A 3.8 kg touch monitor hangs in front of an upright column in a robot, on one bracket at each side. Design the right one; 2 a year.

Datum: the middle of the monitor's four rear threads.
- Threads: M4 on a 100 mm square, in a flat back that leans 15° from upright, top to the rear. This bracket takes the right-hand pair.
- Column: 40 mm wide, centred on the datum. Its front face is 74 mm behind it, and it is 80 mm deep.
- The column's right side has two upright slots for M6 slot nuts, 20 and 60 mm behind the front face, usable at any height.
- A box wider than the column is screwed to its rear face, so stay in front of that plane.
- Load: half the weight, and a visitor's push of 60 N anywhere on the picture, which reaches 136 mm to each side of the datum. At the right edge, that puts 112 N on this side.
- The picture shouldn't visibly give when touched.

An L-shaped bracket joins the two faces directly. One leg lies on the monitor's back, and the other runs rearward along the column's side. I cut it by laser from 3 mm 5052 and make one bend.

The bend runs parallel to the monitor's back, so the lean is in the cut outline and no angled spacer is needed. The front leg takes both M4 screws. The side leg becomes a slanting band, 130 mm wide, with four M6 screws in two rows, 80 mm apart in height. It ends 2 mm short of the column's rear face.

Both legs bend under a push. The worst one is at the picture's right edge, 86 mm outside this bracket's screws: 60 N × 186 / 100 puts 112 N on them, and pulls the other bracket forward with 52 N. The front leg's screws sit 28 mm out from the side leg, so 112 N gives 3.1 N m on 130 × 3 mm: about 16 MPa. The front leg bends 0.04 mm, and the side leg, free for about 95 mm before its first screws, adds about 0.4 mm. The other bracket gives 0.2 mm forward, so the picture's edge moves about 1 mm. That hard a push may be seen there, but it bends nothing for good. A finger's touch of 5 N moves the edge less than 0.1 mm, and won't show.

The metal stays bare, as the bracket is out of sight.

CAD program (CadQuery, mm):

```python
"""Right screen bracket, in the robot's coordinates: z is up, the robot faces -y, and its right is -x.

The brief's datum, the middle of the monitor's rear threads, lies at (0, -101.1, 1078.1).
"""

import math
import cadquery as cq


def sin(degrees):
    return math.sin(math.radians(degrees))


def cos(degrees):
    return math.cos(math.radians(degrees))


LEFT = (1, 0, 0)
CLEAR = {4: 4.5, 6: 6.6}
STIFF = 3  # sheet for brackets
BEND_R = 4
MAST_Y = 13
COLUMN_W = 40
COLUMN_D = 80
LEAN, SCREEN_Y, SCREEN_Z = 15, -145.5, 1090
SCREEN = cq.Plane((0, SCREEN_Y, SCREEN_Z), LEFT, (0, -cos(LEAN), sin(LEAN)))
MONITOR_D = 46
VESA = [(50, -50), (50, 50)]
BRACKET_H, BRACKET_X = 130, 62
BRACKET_SCREWS = [(MAST_Y + y, z) for y in (-COLUMN_W / 2, COLUMN_W / 2) for z in (1010, 1090)]


def make_left_screen_bracket():
    x, y = COLUMN_W / 2, -MONITOR_D  # outer corner of the bend
    end = y - 190
    bend = BEND_R + STIFF
    bracket = (
        cq.Workplane(cq.Plane(SCREEN.origin, LEFT, -SCREEN.yDir))
        .moveTo(BRACKET_X, y)
        .lineTo(x + bend, y)
        .tangentArcPoint((x, y - bend), relative=False)
        .lineTo(x, end)
        .lineTo(x + STIFF, end)
        .lineTo(x + STIFF, y - bend)
        .tangentArcPoint((x + bend, y - STIFF), relative=False)
        .lineTo(BRACKET_X, y - STIFF)
        .close()
        .extrude(BRACKET_H / 2, both=True)
    )
    behind = (
        cq.Workplane("XZ", origin=(0, MAST_Y + COLUMN_D / 2 - 2, SCREEN_Z))
        .rect(400, 400)
        .extrude(-100)
    )
    monitor_holes = (
        cq.Workplane(SCREEN)
        .workplane(offset=-MONITOR_D)
        .pushPoints(VESA)
        .circle(CLEAR[4] / 2)
        .extrude(-STIFF)
    )
    column_holes = (
        cq.Workplane("YZ", origin=(COLUMN_W / 2, 0, 0))
        .pushPoints(BRACKET_SCREWS)
        .circle(CLEAR[6] / 2)
        .extrude(STIFF)
    )
    return bracket.cut(behind).cut(monitor_holes).cut(column_holes)


part = make_left_screen_bracket()

result = part.mirror("YZ")
```
